- Turns a record player's glass platter, driven by a flat belt round its rim.
- Datum: underside of the glass, on the spindle's axis.
- Glass: 300 mm across, 10 mm thick, 1.76 kg, with a 14 mm hole; it rests here and is centred here.
- Spindle: 7.98 mm, knurled over its top 5 mm, with a shoulder at the datum; above that a 7.15 mm pin passes through.
- Belt: 4 mm wide, 0.6 mm thick, its middle 7.5 mm below the datum, from a 13.1 mm pulley at 250 rpm.
- Speed wanted: 33 1/3 rpm within 0.7%, and steady.
- Below: the deck at 18 mm, and a fixed 20 mm brim round the spindle at 16 mm.
- Indoors; 10,000 a year.

The rim's diameter follows from the speed. At the belt's middle the pulley measures 13.7 mm, so the rim needs 13.7 x 250 / 33.33 = 102.75 mm there, or 102.15 mm bare. I make it 102 mm, 0.15% fast.

It is an ABS moulding, but a moulded rim is not round enough for steady speed. The rim and the spindle's seat therefore carry stock and are turned true to each other afterwards. The body is a 2.5 mm disc with a 2 mm rim, 15 mm high, so it clears the deck by 3 mm and centres the belt. Twelve thin ribs join hub and rim, tapering from 1.4 to 1.1 mm so that they leave the mould.

The 7.92 mm seat is 0.06 mm smaller than the spindle, for a press fit, and 14 mm deep, which stops 2 mm above the brim. On top, a 13.6 mm spigot centres the glass with plastic; at 9 mm high it stays below the glass's upper face.

The model, in FreeCAD:

```python
"""Sub platter."""

from math import radians, tan

import FreeCAD as App
import Part
from FreeCAD import Vector

wall = 2
draft = 1  # sides of the mouldings
sub_d, sub_h = 102, 15
sub_wall, sub_ribs, sub_rib_h, rib_root, rib_tip = 2.5, 12, 12, 1.4, 1.1
spigot_d = 13.6
spigot_h = 9
seat_d = 7.92
seat_l = 14
pin_d = 7.15


def lean(height):
    """How far a drafted wall leans over a height."""
    return height * tan(radians(draft))


def top_edges(shape):
    """The edges that lie at the very top of a shape."""
    top = shape.BoundBox.ZMax
    return [e for e in shape.Edges if e.BoundBox.ZMin > top - 0.1]


pocket_r = sub_d / 2 - wall
pocket_h = sub_h - sub_wall
pocket = Part.makeCone(pocket_r, pocket_r - lean(pocket_h), pocket_h, Vector(0, 0, -sub_h))
pocket = pocket.makeFillet(1, top_edges(pocket))
body = Part.makeCylinder(sub_d / 2, sub_h, Vector(0, 0, -sub_h)).cut(pocket)

profile = Part.makePolygon([
    Vector(seat_d / 2, -rib_root / 2, -1),
    Vector(seat_d / 2, -rib_tip / 2, -sub_rib_h),
    Vector(seat_d / 2, rib_tip / 2, -sub_rib_h),
    Vector(seat_d / 2, rib_root / 2, -1),
    Vector(seat_d / 2, -rib_root / 2, -1),
])
spoke = Part.Face(profile).extrude(Vector((sub_d - seat_d) / 2 - 1, 0, 0))
spokes = [
    spoke.rotated(Vector(0, 0, 0), Vector(0, 0, 1), i * 360 / sub_ribs)
    for i in range(sub_ribs)
]

hub_r = seat_d / 2 + sub_wall
hub = Part.makeCone(hub_r, hub_r + lean(seat_l), seat_l, Vector(0, 0, -seat_l))
spigot = Part.makeCone(spigot_d / 2, (spigot_d - lean(spigot_h)) / 2, spigot_h)
spigot = spigot.makeChamfer(0.8, top_edges(spigot))

seat = Part.makeCylinder(seat_d / 2, seat_l, Vector(0, 0, -seat_l))
pin = Part.makeCone((pin_d + 0.25) / 2, (pin_d + 0.05) / 2, spigot_h)
bore = seat.fuse(pin)

result = body.multiFuse(spokes + [hub, spigot]).cut(bore).removeSplitter()
Part.show(result)
```
